- Holds 16 litres of pesticide or liquid fertiliser under a drone, and carries two battery packs on top: each 200 x 91 x 64 mm, 5.3 kg the pair.
- Heights count from the ground, places from the drone's centre; the nose is at −y.
- It rests on four metal flanges at height 352, each with an M6 screw from below at (±140, ±67.6).
- Clear width between the legs: 306 mm at height 392, 327 at height 364. The body's underside is at 491.
- A 16 mm rail crosses behind, at y 186 and height 235.5.
- A pump hangs underneath by four M3 screws, 62 x 50 mm apart, centred at y 66.
- Strap loops for the packs: M3 at (±124, ±21).
- Two threaded rings are welded on: filler 104 mm across, spigot 91.8; outlet 42 mm across, spigot 29.8.
- It is vented. A hard landing brings 14 g. 500 a year.

Rotational moulding suits a closed vessel with many recesses at 500 a year, because its mould is cheap. HDPE stands the chemicals and can be welded to the rings. The wall is 3 mm, and the main body has 12 mm outer radii, so that powder lies evenly.

The body is 300 mm wide, 314 over its lugs, and 177 deep from keel to deck. Four recesses let the flanges in under the lugs, so the weight rests on plastic and doesn't hang on screws: 21.3 kg of liquid and packs at 14 g is 730 N a flange.

Four angled ribs on the deck stand round the packs with 4 mm of play. The filler reaches forward, clear of the packs, and its roof is level with the deck, so no air is trapped but a little in the hollow ribs. The outlet is in the keel.

Screws go into brass inserts in blind pockets, which can't leak. After moulding only the two neck seats are cut open, to 92 and 30 mm.

The part in build123d (millimetres):

```python
"""Tank."""

import functools
import math
from build123d import *

EDGE = 0.5  # radius at the foot of the neck seats
LEG_X, LEG_Y, KNEE_Z = 150, 50, 430
LEG_LEAN, LEG_RAKE = 20, 60  # outward from upright; against the skid
LEG_CLAMP_D = 24
EAR_BOLT = 15
BRACKET_Z = 340
BRACKET_T = 6
BRACKET_BEND_R = 7
BRACKET_FLANGE = 18
TANK_WALL, TANK_ROUND, TANK_BLEND = 3, 12, 5
TANK_ROWS = [(227, 60, -122, 120, 14), (240, 128, -84, 152, 30), (264, 136, -150, 182, 31), (364, 138, -153, 186, 32), (380, 134, -147, 146, 30)]  # z, half width, front, back, corner cut
FILLER_ROWS = [(238, 42, -140, -100, 16), (322, 45, -268, -100, 22), (364, 46, -269, -100, 22), (380, 45, -268, -100, 22)]  # its roof is level with the deck, so that the air leaves by the neck
TANK_PARTING = TANK_ROWS[-2][0]
DECK_TOP, KEEL_Z, FILLER_TOP = TANK_ROWS[-1][0] + TANK_ROUND, TANK_ROWS[0][0] - TANK_ROUND, FILLER_ROWS[-1][0] + TANK_ROUND
LEDGE_Z, RECESS_X, RECESS_Y = 352, 121, (54, 116)  # the four recesses for the brackets
LUG_X, LUG_TOP = 157, 374
PACK_BAY, STOP_W, STOP_H, STOP_X, STOP_Y = (186, 204), 18, 8, 32, 50  # four angled ribs stand round two packs of 91 x 200
FILL_Y = -222
FILL_D = 104
FILL_MOUTH = 88
DRAIN_Y = -104
DRAIN_D = 42
DRAIN_MOUTH = 26
NECK_SEAT = 4
NECK_SPIGOT = (4, 3)
INSERT_D, INSERT_L, POCKET_EXTRA = {3: 4, 6: 8}, {3: 6, 6: 12}, 2  # brass inserts in blind pockets
TANK_SCREW_X = 140
LOOP_X = 124
LOOP_PITCH = 42
RADAR_X, RADAR_Y, RADAR_Z = 33, -252, 301  # two spare inserts under the filler
PUMP_Y = 66
PUMP_SCREWS = (62, 50)


def sin(a):
    return math.sin(math.radians(a))


def cos(a):
    return math.cos(math.radians(a))


def tan(a):
    return math.tan(math.radians(a))


def corners(pitch, x=0, y=0):
    return [(x + i * pitch[0] / 2, y + j * pitch[1] / 2) for i, j in ((1, 1), (-1, 1), (-1, -1), (1, -1))]


def rounded(points, plane=Plane.XY):
    """A face through (x, y) or (x, y, corner radius)."""
    with BuildSketch(plane) as face:
        Polygon(*[p[:2] for p in points], align=None)
        for x, y, r in [p for p in points if len(p) > 2 and p[2]]:
            fillet(face.vertices().sort_by_distance((x, y, 0))[0], r)
    return face.sketch


def inset(points, by):
    """The anticlockwise outline moved inward; its corner radii follow."""
    moved = []
    for before, (x, y, r), after in zip(points[-1:] + points, points, points[1:] + points[:1]):
        u, v = Vector(x - before[0], y - before[1]).normalized(), Vector(after[0] - x, after[1] - y).normalized()
        shift = Vector(-u.Y - v.Y, u.X + v.X) * (by / (1 + u.dot(v)))
        moved.append((x + shift.X, y + shift.Y, r - by * math.copysign(1, u.cross(v).Z)))
    return moved


def drafted(points, foot, top, draft, wall=0):
    """A prism on a rounded outline, whose sides lean in by draft from foot to top."""
    with BuildPart() as prism:
        loft([rounded(inset(points, wall / cos(draft) + abs(z - foot) * tan(draft)), Plane.XY.offset(z)) for z in (foot, top)], ruled=True)
    return prism.part


def turned(profile):
    """A solid of revolution about z, from (diameter, z) or (diameter, z, corner radius)."""
    with BuildPart() as solid:
        revolve(rounded([(p[0] / 2, *p[1:]) for p in profile], Plane.XZ), Axis.Z)
    return solid.part


def faceted(rows):
    """A solid through eight-cornered levels."""
    with BuildPart() as solid:
        ConvexPolyhedron([(side * x, y, z) for z, w, front, back, c in rows for x, y in ((w - c, front), (w, front + c), (w, back - c), (w - c, back)) for side in (1, -1)])
    return solid.part


def tank_inserts():
    """Each blind insert: its thread, and its place with z pointing out of the tank."""
    under = Rot(180, 0, 0)
    return ([(6, Pos(x, y, LEDGE_Z) * under) for x, y in corners((2 * TANK_SCREW_X, 2 * TANK_SCREW_Y))]
            + [(3, Pos(x, y, KEEL_Z) * under) for x, y in corners(PUMP_SCREWS, y=PUMP_Y)]
            + [(3, Pos(x, y, DECK_TOP)) for x, y in corners((2 * LOOP_X, LOOP_PITCH))]
            + [(3, Pos(side * RADAR_X, RADAR_Y, RADAR_Z) * under) for side in (1, -1)])


def pack_stop(wall):
    """The rib at the deck's rear corner on the +x side."""
    x, y, w, r = PACK_BAY[0] / 2, PACK_BAY[1] / 2, STOP_W, STOP_W / 2 - 1
    outline = [(x, STOP_Y, r), (x + w, STOP_Y, r), (x + w, y + w, w), (STOP_X, y + w, r), (STOP_X, y, r), (x, y, 2)]
    with BuildPart() as stop:
        add(drafted(outline, DECK_TOP - 2 * TANK_WALL, DECK_TOP + STOP_H - wall, 2, wall))
        fillet(stop.faces().sort_by(Axis.Z)[-1].edges(), TANK_BLEND + 1 - wall)
    return stop.part


@functools.cache
def tank_form(wall=0):
    """The closed tank as a solid; with wall, the room inside it."""
    middle, span = sum(RECESS_Y) / 2, RECESS_Y[1] - RECESS_Y[0]
    with BuildPart() as lug:
        for end in (LUG_TOP - wall, LEDGE_Z + wall):
            add(drafted([(x, y, TANK_ROUND) for x, y in corners((2 * LUG_X, span + 2 * TANK_BLEND + 2))], TANK_PARTING, end, 2, wall))
        fillet(lug.faces().filter_by(Axis.Z).edges(), TANK_BLEND - wall)
    with BuildPart() as recess:
        add(drafted([(x, y, TANK_BLEND + 3) for x, y in corners((2 * span, span), RECESS_X + span)], KEEL_Z - 10, TANK_PARTING - 4, 1, -wall))
        fillet(recess.faces().sort_by(Axis.Z)[-1].edges(), 2 + wall)
    with BuildPart() as form:
        for rows in (TANK_ROWS, FILLER_ROWS):
            add(faceted(rows).solid().offset_3d(None, TANK_ROUND - wall))
        fillet(form.edges(Select.NEW), TANK_BLEND + wall)
        for y, d, root, end in ((FILL_Y, FILL_D, FILLER_TOP - TANK_ROUND, FILLER_TOP + NECK_SEAT - wall), (DRAIN_Y, DRAIN_D, KEEL_Z + TANK_ROUND, KEEL_Z - NECK_SEAT + wall)):
            with Locations((0, y, (root + end) / 2)):
                Cylinder(d / 2 - wall, abs(end - root))
            fillet(form.edges(Select.NEW), EDGE + wall)
        with Locations(*[Pos(0, y) * Rot(0, 0, turn) for y in (middle, -middle) for turn in (0, 180)]):
            add(recess.part, mode=Mode.SUBTRACT)
        fillet(form.edges(Select.NEW), TANK_BLEND - wall)
        with Locations((0, middle), (0, -middle)):
            add(lug.part)
        fillet(form.edges(Select.NEW), 2 + wall)
        stop = pack_stop(wall)
        with Locations(Rot(0, 0, 0), Rot(0, 0, 180)):
            add([stop, stop.mirror(Plane.YZ)])
        fillet(form.edges(Select.NEW), 1 + wall)
        for size, place in tank_inserts():
            r, depth = INSERT_D[size] / 2, INSERT_L[size] + POCKET_EXTRA
            with Locations(place):
                add(turned([(0, -depth - wall), (2 * (r + wall), -depth - wall, wall), (2 * (r + wall), 2 * r + wall), (0, 2 * r + wall)]), mode=Mode.SUBTRACT)
    return form.part


def leg_way(side=1, end=1):
    return Vector(side * sin(LEG_RAKE) * sin(LEG_LEAN), end * cos(LEG_RAKE), -sin(LEG_RAKE) * cos(LEG_LEAN))


def on_leg(side, end, z):
    return Vector(side * LEG_X, end * LEG_Y, KNEE_Z) + leg_way(side, end) * ((z - KNEE_Z) / leg_way().Z)


EAR_FACE = LEG_CLAMP_D / 2


def ear_way(side, end):
    """Square to the leg, toward the other side of the aircraft."""
    inward = Vector(-side, 0, 0)
    return (inward - leg_way(side, end) * inward.dot(leg_way(side, end))).normalized()


def bolt_way(end):
    """Along a leg clamp's bolt, toward its head."""
    return Vector(0, -end * leg_way().Z, leg_way().Y).normalized()


def ear_point(side, end, z, out=0):
    return on_leg(side, end, z) + ear_way(side, end) * EAR_BOLT + bolt_way(end) * out


BRACKET_EYE = ear_point(1, 1, BRACKET_Z, -EAR_FACE)  # the bolt's place on the web's outer face
BRACKET_BEND = math.degrees(math.acos(bolt_way(1).Z))
BRACKET_SETBACK = (BRACKET_BEND_R + BRACKET_T) * tan(BRACKET_BEND / 2)
BRACKET_WEB = (LEDGE_Z - BRACKET_EYE.Z) / sin(BRACKET_BEND) - BRACKET_SETBACK  # from the bolt to the bend
BRACKET_KNEE_Y = BRACKET_EYE.Y - BRACKET_WEB * cos(BRACKET_BEND) - BRACKET_SETBACK * (1 + cos(BRACKET_BEND))  # where the flange begins
TANK_SCREW_Y = BRACKET_KNEE_Y - BRACKET_FLANGE / 2

with BuildPart() as tank:
    add(tank_form())
    add(tank_form(TANK_WALL), mode=Mode.SUBTRACT)
    for y, d, z in ((FILL_Y, FILL_MOUTH, FILLER_TOP + NECK_SEAT), (DRAIN_Y, DRAIN_MOUTH, KEEL_Z - NECK_SEAT)):
        with Locations((0, y, z)):
            Cylinder((d + NECK_SPIGOT[0]) / 2, 3 * TANK_WALL, mode=Mode.SUBTRACT)

result = tank.part
```
